We need the large return wheel of a chain track for a 170 kg field robot, eight a year. It transmits no drive torque, but at times the robot stands and steers on it.

- Chain: 08B-1, pitch 12.7 mm, rollers 8.51 mm, 7.75 mm between the inner plates. Its path needs a pitch radius between 120.5 and 122 mm.
- Hub: a 55.94 mm spigot and an 84 mm flange behind the wheel, with four M6 threads on a 70 mm circle. A clamping ring of 88 mm outside diameter lies on the front.
- Load: up to 820 N radially. In a turn, up to 500 N sideways at the track's tread, on a 166 mm radius.
- Steering pushes the chain sideways, and it must find its way back onto the wheel.
- Mud and grit; the wheel should be light.

Sixty teeth give a pitch radius of 6.35 / sin 3° = 121.3 mm, inside the range. The wheel is a flat disc 7 mm thick, which leaves the chain about 0.4 mm on each side.

The side load sets the material. Eight 40 mm holes on a 76 mm radius save weight and let mud through, and leave webs 18 mm wide. They are narrowest 70 mm from the axis, which is 96 mm inside the tread. If only two webs carried 500 N from the tread, they would see 500 × 96 = 48,000 Nmm, or about 160 MPa. That suits 6061-T6, while a common plastic would bend or break. Steel would weigh nearly three times as much.

Milling cuts teeth, holes and bore from plate with no special tool. Both sides of the teeth are bevelled by 1.6 mm from about the pitch circle outward. The tips are then 3.8 mm wide and lead a displaced chain back. The 56 mm bore centres the wheel on its hub. Anodising slows wear, but grit will wear these teeth sooner than steel ones.

The roller seats span 138° and run into flanks of 250 mm radius. The spaces between the teeth are then 9.3 mm wide at the pitch circle, where ISO 606 asks for at least 9.2 mm. Flanks struck from the next roller's centre would leave only 8.7 mm, and a worn chain would catch on them.

The model, in CadQuery:

```python
"""Idler, the track's large return wheel. At times the robot stands on it, and it takes the side load of steering."""

import math
import cadquery as cq

CLEARANCE = {2: 2.4, 2.5: 2.9, 3: 3.4, 4: 4.5, 5: 5.5, 6: 6.6, 8: 9.0}
LEAD_IN_ANGLE = 30
WHEEL_T = 7
CHAIN = {"pitch": 12.7, "roller": 8.51}  # ISO 606 08B-1
IDLER_TEETH = 60
TOOTH_TIP, TOOTH_RELIEF = 3.2, 1.6  # ISO 606: height above the pitch circle, and side relief
SEAT_SPAN, FLANK_R = 138, 250  # ISO 606, for 60 teeth: the roller seat's angle, and the flank's radius
HUB_D = 56
HUB_SCREW_R = 35


def polar(radius, angle):
    return radius * math.cos(math.radians(angle)), radius * math.sin(math.radians(angle))


def ring_of(radius, count, start=0):
    return [polar(radius, start + 360 * k / count) for k in range(count)]


IDLER_R = CHAIN["pitch"] / 2 / math.sin(math.pi / IDLER_TEETH)


def chain_wheel(teeth, radius):
    """ISO 606 teeth with a tooth on +X: roller seats that run smoothly into the flanks."""
    seat, tip, step = CHAIN["roller"] / 2 + 0.1, radius + TOOTH_TIP, 360 / teeth
    here, way = cq.Vector(*polar(radius, -step / 2)), 180 - (step + SEAT_SPAN) / 2
    root, centre = here + cq.Vector(*polar(seat, way)), here + cq.Vector(*polar(seat + FLANK_R, way))  # the seat's end, and the flank's centre
    lean = math.acos((centre.Length**2 + tip**2 - FLANK_R**2) / (2 * centre.Length * tip))
    top = cq.Vector(*polar(tip, math.degrees(math.atan2(centre.y, centre.x) - lean)))
    crown = centre + ((root + top) * 0.5 - centre).normalized() * FLANK_R

    def turned(p, angle):
        return polar(p.Length, math.degrees(math.atan2(p.y, p.x)) + angle)

    def other(p):
        return cq.Vector(p.x, -p.y)

    outline = cq.Workplane("XY").moveTo(root.x, root.y)
    for k in range(teeth):
        angle = k * step
        outline = (
            outline
            .threePointArc(turned(crown, angle), turned(top, angle))
            .threePointArc(polar(tip, angle), turned(other(top), angle))
            .threePointArc(turned(other(crown), angle), turned(other(root), angle))
            .threePointArc(polar(radius - seat, angle + step / 2), turned(root, angle + step))
        )
    return outline.close().extrude(WHEEL_T)


RELIEF_RUN = TOOTH_RELIEF / math.tan(math.radians(LEAD_IN_ANGLE))


def relieve_teeth(wheel, radius, z):
    """Bevels both sides of a wheel that lies on z, so that its teeth find their way into a chain that is pushed over."""
    tip = radius + TOOTH_TIP
    for face, way in ((z, 1), (z + WHEEL_T, -1)):
        bevel = (
            cq.Workplane("XZ")
            .polyline([(tip - RELIEF_RUN, face), (tip + RELIEF_RUN, face), (tip + RELIEF_RUN, face + 2 * way * TOOTH_RELIEF)])
            .close()
            .revolve(360, (0, 0, 0), (0, 1, 0))
        )
        wheel = wheel.cut(bevel)
    return wheel


HUB_SCREWS = ring_of(HUB_SCREW_R, 4, 45)

idler = relieve_teeth(chain_wheel(IDLER_TEETH, IDLER_R), IDLER_R, 0)
idler = (
    idler.faces(">Z").workplane(origin=(0, 0, WHEEL_T))
    .hole(HUB_D)
    .pushPoints(HUB_SCREWS).hole(CLEARANCE[6])
    .pushPoints(ring_of(76, 8, 22.5)).hole(40)
)

result = idler
```
